This tube catches the jet of a vacuum ejector, mixes it with drawn-in air and passes it on to a second tube. Heights count from the top of its carrier ring.

- Jet: from a nozzle with a 1.6 mm throat and 2.2 mm exit, whose tip is at +8 mm. Leave a 2 mm gap.
- A cage with a 7 mm bore stands on the ring and must be held by this tube. The drawn-in air enters through its four 4 mm windows, centred at +7.5 mm.
- The ring has a 7 mm bore, 11 mm long. Eight air holes of 3.5 mm surround it on a 6.6 mm radius.
- Under the ring lies a rubber flap, 0.3 mm thick, with an 8 mm hole. Hold it at its hub; its outer part must bend down freely.
- The second tube's 5.6 mm mouth is at −26 mm. Leave a 2.5 mm gap there.
- The stage must reach about 85 kPa of vacuum, with the nozzle supplied at 0.5 MPa.
- 800 a year.

The two gaps fix the ends at +6 and −23.5 mm, so the tube is 29.5 mm long. I turn it from brass C360, which cuts a long fine bore cleanly.

The mouth is 4.6 mm, 2.1 times the jet's exit, and narrows at 60 degrees to a straight 3.5 mm throat. The throat runs about eight diameters, for mixing. It doesn't widen at the end, since the second stage needs the speed. The throat's size is calculated; the vacuum needs a bench test.

One 7.04 mm shank presses into both ring and cage and lines them up. Above it the nose tapers to 5.6 mm, which leads it in and lets air reach the mouth.

Below the ring an 8 mm step centres the flap. A 9.4 mm collar leaves 0.25 mm for the 0.3 mm rubber, so the hub is pinched. The air holes begin at 4.85 mm radius and the collar ends at 4.7 mm, so it covers none of them.

The model, in OpenSCAD:

```openscad
// First diffuser.

$fn = 96;

function cone_length(wide, narrow, angle) = (wide - narrow) / 2 / tan(angle / 2);

PRESS = 0.04;
HUB_D = 7;  // the reamed bore that lines up nozzle and diffusers
NOZZLE_L = 10;
CAGE_L = 18;
STAGE_PITCH = 26;
STAGE_WALL_T = 11;
FLAP_HUB = 8;
FLAP_GAP = 0.25;
COLLAR_D = 9.4;
COLLAR_T = 1.5;
JET_GAPS = [2, 2.5, 3.5];  // where the jet draws air
FIRST_MOUTH = 4.6;
FIRST_THROAT = 3.5;
FIRST_TUBE = 6;
FIRST_TIP = 5.6;
FIRST_NOSE = 2;
MOUTH_ANGLE = 60;

// The face that is revolved about z, from [diameter, z] corners.
module half_section(points) {
    polygon([for (p = points) [p[0] / 2, p[1]]]);
}

// A mouth and a straight throat. It doesn't widen at the end, so the jet keeps its speed for the second tube.
function mixing_throat(top, bottom, mouth, throat) = [
    [mouth, top],
    [throat, top - cone_length(mouth, throat, MOUTH_ANGLE)],
    [throat, bottom]
];

FIRST_TOP = CAGE_L - NOZZLE_L - JET_GAPS[0];
FIRST_END = JET_GAPS[1] - STAGE_PITCH;

// The shank that is pressed into a stage ring, the step and collar that hold the flap, and the tube below them.
function diffuser_foot(tube, end) =
    let (step = -STAGE_WALL_T, collar = step - FLAP_GAP) [
        [HUB_D + PRESS, step],
        [FLAP_HUB, step],
        [FLAP_HUB, collar],
        [COLLAR_D, collar],
        [COLLAR_D, collar - COLLAR_T],
        [tube, collar - COLLAR_T],
        [tube, end]
    ];

function first_outside() = concat(
    [[FIRST_TIP, FIRST_TOP], [HUB_D + PRESS, FIRST_TOP - FIRST_NOSE]],
    diffuser_foot(FIRST_TUBE, FIRST_END)
);

function first_inside() = mixing_throat(FIRST_TOP, FIRST_END, FIRST_MOUTH, FIRST_THROAT);

function reversed(points) = [for (i = [len(points) - 1 : -1 : 0]) points[i]];

module diffuser() {
    rotate_extrude()
        half_section(concat(first_outside(), reversed(first_inside())));
}

diffuser();
```
